Close the front end of the slot in a load port's plastic stage cover, above the reader that identifies each pod.

- **Datum:** the slot's front edge, its middle line and the underside of the cover's top. The slot is 130 mm wide.
- **Reader:** 134 kHz, 27 mm behind the datum and 9 mm below. It must read through the part.
- **Reach:** a sliding shutter closes the slot from 73 mm behind the datum, so the part has to overlap it there. The pod's riser comes as near as 81 mm and must not touch.
- **Below:** the shutter's top passes 3.5 mm under the cover's underside.
- **In front:** that underside is flat for only 2.5 mm before it curves down.
- **Beside:** a push button's body begins 79 mm to one side of the middle.
- **Outside:** the cover's top stays free for the pod's carrier, which slides over it.
- **Load:** wiping by hand.
- 80 a year, two a machine.

A flat pane bonded under the cover meets all of this, since nothing then stands above the top.

- **Material:** smoked acrylic sheet. Metal would screen the reader's field. It is laser-cut, which needs no tool for 80 a year.
- **Thickness 3:** the shutter passes 3.5 below the cover, so 0.5 is left. A 4 mm pane would foul it. So could cast sheet, which may be 0.7 over its nominal 3. The pane is therefore cut from extruded sheet, which is at most 0.3 over and leaves 0.2 for glue and play.
- **Length 80:** it starts 2 in front of the slot, just short of the cover's inner curve, and ends 78 behind the slot's edge. There it overlaps the shutter by 5 and stays 3 clear of the riser.
- **Width 150:** this gives 10 of bonding surface along each side of the slot, where most of the hold comes from, as the front has only 2. The button's body is still 4 away.
- **Rear edge:** left free, because the slot goes on there for the riser.
- **Corners:** radius 8.

CAD program (CadQuery, mm):

```python
"""Stage window.

The origin is the middle of the pane's upper face, 38 behind the slot's front edge; y points to the rear and z up.
STAGE_FRONT and STAGE_WINDOW_Y count from the machine's front skin, where the slot's front edge lies at -412.
"""

import cadquery as cq

STAGE_FRONT = -424
STAGE_SLOT_W = 130
STAGE_WINDOW_Y = (STAGE_FRONT + 10, -334)

# Smoked pane over the tag reader
result = (
    cq.Workplane("XY", origin=(0, 0, -3))
    .rect(STAGE_SLOT_W + 20, STAGE_WINDOW_Y[1] - STAGE_WINDOW_Y[0])
    .extrude(3)
    .edges("|Z")
    .fillet(8)
)
```
